Inside each vacuum interrupter of a 38 kV breaker, a shield must catch the metal vapour of a 25 kA arc before it coats the ceramic; three a breaker make 900 a year. From the interrupter's mid-plane, the Ø76 contacts part by 20 mm and have their backs at ±24 mm; a ring at the mid-plane, with a Ø112.1 bore, carries the shield, the ceramic's bore is Ø124, and Ø112 end shields open toward the middle with their rims at ±139 mm. The fixed contact goes in last, already on its Ø40 stem, a Ø74 cup on the moving stem comes within 69.5 mm of the mid-plane, and everything is brazed in a vacuum furnace and must then stand 200 kV impulses.

The shield is a 1.5 mm copper tube, 210 mm long, Ø112 in the middle and drawn in to Ø96 at both ends. The middle fits the ring with 0.05 mm all round for the braze and stands 16.5 mm off the contacts.

The necks do two things. They widen the gap to the ceramic from 6 to 14 mm at the shield's edges, where the field is strongest. They also cut the vapour's straight path: past a contact's rim it can spread only 8.5 mm in 81 mm, so it lands in the end shield and not on the ceramic. The length leaves 34 mm to each end shield.

At the fixed end a lip turns in to Ø80, which just lets the Ø76 contact through.

Square cut edges would not be fit for 200 kV. With the contacts open, the moving end's Ø93 bore stands only 9.5 mm off the Ø74 cup, with about half the impulse between them, or some 10 kV/mm before a sharp corner multiplies it. So the edges at both ends are rounded to 0.7 mm on each side, nearly half the sheet, and polished.

Oxygen-free copper spreads the arc's heat and gives off little gas in the furnace. It is soft enough to spin; with both ends narrower than the middle, the mandrel has to be split.

CAD program (build123d, mm):

```python
"""Vapour shield."""

import math
from build123d import *

Z = Vector(0, 0, 1)
SHIELD_D = 112
SHIELD_T = 1.5
EDGE_R = 0.7  # on both sides of each cut edge, nearly half the sheet; polished after
CONTACT_D = 76


def outline(corners, plane=Plane.XY):
    """A polygon of corners (u, v) or (u, v, radius)."""
    with BuildSketch(plane) as shape:
        Polygon(*[corner[:2] for corner in corners], align=None)
        for radius in sorted({corner[2] for corner in corners if len(corner) > 2}):
            points = shape.vertices()
            fillet([min(points, key=lambda p: math.dist((p.X, p.Y), corner[:2])) for corner in corners if corner[2:] == (radius,)], radius)
    return shape.sketch


def folded(line, t, r, plane=Plane.XY):
    """The section of a bent sheet: one face follows the line, and the metal lies to its left. Its cut edges are round."""
    points = [Vector(p) for p in line]
    lefts = [Z.cross(b - a).normalized() for a, b in zip(points, points[1:])]
    face, back = [], []
    for point, before, after in zip(points, lefts[:1] + lefts, lefts + lefts[-1:]):
        turn = before.cross(after).Z
        radii = ((EDGE_R,), (EDGE_R,)) if abs(turn) < 1e-6 else ((r + t,), (r,)) if turn > 0 else ((r,), (r + t,))
        behind = point + (before + after) * (t / (1 + before.dot(after)))
        face.append((point.X, point.Y, *radii[0]))
        back.append((behind.X, behind.Y, *radii[1]))
    return outline(face + back[::-1], plane)


def spun(line):
    with BuildPart() as piece:
        revolve(folded(line, SHIELD_T, 3 * SHIELD_T, Plane.XZ), Axis.Z)
    return piece.part


wide, neck = SHIELD_D / 2, 48

result = spun([(CONTACT_D / 2 + 2, -105), (neck, -105), (neck, -90), (wide, -65), (wide, 65), (neck, 90), (neck, 105)])
```
